This is the upright that carries a hedge cutter's drive and bar from an adjustable sleeve. Datum: the leg's centre line and the top of the arm plate on which it is welded. x points forward to the knife.

The sleeve slides over it from above, 257 mm wide by 103.1 mm deep inside, and its deck rests on the leg's top at 227.5 mm. Its back plate bears on the leg's back. Bolts come in at heights of 110.5 and 166.5 mm: M12 through the back at y = ±100, and M16 through both sides at x = 29. One M10 enters the near side at x = 29, 22.5 mm up. Threaded bars, and a nut for the M10, will be welded inside behind them.

The knife shakes sideways with 1.5 kN, 616 mm ahead of the centre line, all day long. It lives outdoors. 200 a year.

The shaking twists the leg with 1.5 kN × 616 mm = 924 Nm, and a closed section resists that best. Stock rectangular tube, 254 × 101.6 × 3.175 mm in S355, nearly fills the sleeve. It leaves 3 mm in width and 1.5 mm in depth, which covers the tube's own tolerance.

The wall encloses about 24,700 mm², so the shear stress is 924,000 / (2 × 24,700 × 3.175) = 6 MPa. A thin wall is therefore enough, and it keeps the weight down. It is too thin to thread, which is why the bars and the nut inside take the bolts.

The tube is sawn square to 227.5 mm, so that the sleeve's deck sits on its whole rim. Holes are plain clearance holes: 13.5 mm at the back, 17.5 mm in both sides and 11 mm for the M10. They are drilled in a jig through one wall at a time. The leg is painted.

CAD program (OpenSCAD, mm):

```openscad
/* Leg. */

$fn = 96;
eps = 0.01;

T5 = 4.76;
T6 = 6.35;
CLEAR = [[5, 5.5], [6, 6.6], [8, 9], [10, 11], [12, 13.5], [14, 15.5], [16, 17.5]];  // clearance holes
ARM_HIGH = 46;
ARM_Z = T5 + T6 + 1.5 * ARM_HIGH;
LEG = [101.6, 254];
LEG_WALL = 3.175;
LEG_X = 9;
TAB_BOLT_Z = 132;
LEG_Z = ARM_Z + ARM_HIGH / 2 + T6;
ROW_X = 38;
ROW_Z = 164;
ROW_PITCH = 56;
// threads behind the row of holes, on both sides
LEG_ROW = ROW_X - LEG_X;
LEG_HEIGHTS = [for (k = [1, 2]) ROW_Z + k * ROW_PITCH];
LEG_BOLT_Y = [-100, 100];  // and at the back
LEG_BOLTS = [for (y = LEG_BOLT_Y, z = LEG_HEIGHTS) [y, z]];
DECK_Z = 337;

module rounded_rect(w, h, r) {
    offset(r = r)
        square([w - 2 * r, h - 2 * r], center = true);
}

module box_tube(w, h, length, wall = T5) {
    linear_extrude(height = length, convexity = 4)
        difference() {
            rounded_rect(w, h, 2 * wall);
            rounded_rect(w - 2 * wall, h - 2 * wall, wall);
        }
}

module back_holes() {
    for (p = LEG_BOLTS)
        translate([-LEG[0] / 2 - eps, p[0], p[1] - LEG_Z])
            rotate([0, 90, 0])
                cylinder(d = lookup(12, CLEAR), h = LEG_WALL + 2 * eps);
}

module side_holes() {
    for (z = LEG_HEIGHTS)
        translate([LEG_ROW, 0, z - LEG_Z])
            rotate([90, 0, 0])
                cylinder(d = lookup(16, CLEAR), h = LEG[1] + 2 * eps, center = true);
}

// through the -Y wall only
module tab_hole() {
    translate([LEG_ROW, 0, TAB_BOLT_Z - LEG_Z])
        rotate([90, 0, 0])
            cylinder(d = lookup(10, CLEAR), h = LEG[1] / 2 + eps);
}

module leg() {
    difference() {
        box_tube(LEG[0], LEG[1], DECK_Z - LEG_Z, LEG_WALL);
        back_holes();
        side_holes();
        tab_hole();
    }
}

leg();
```
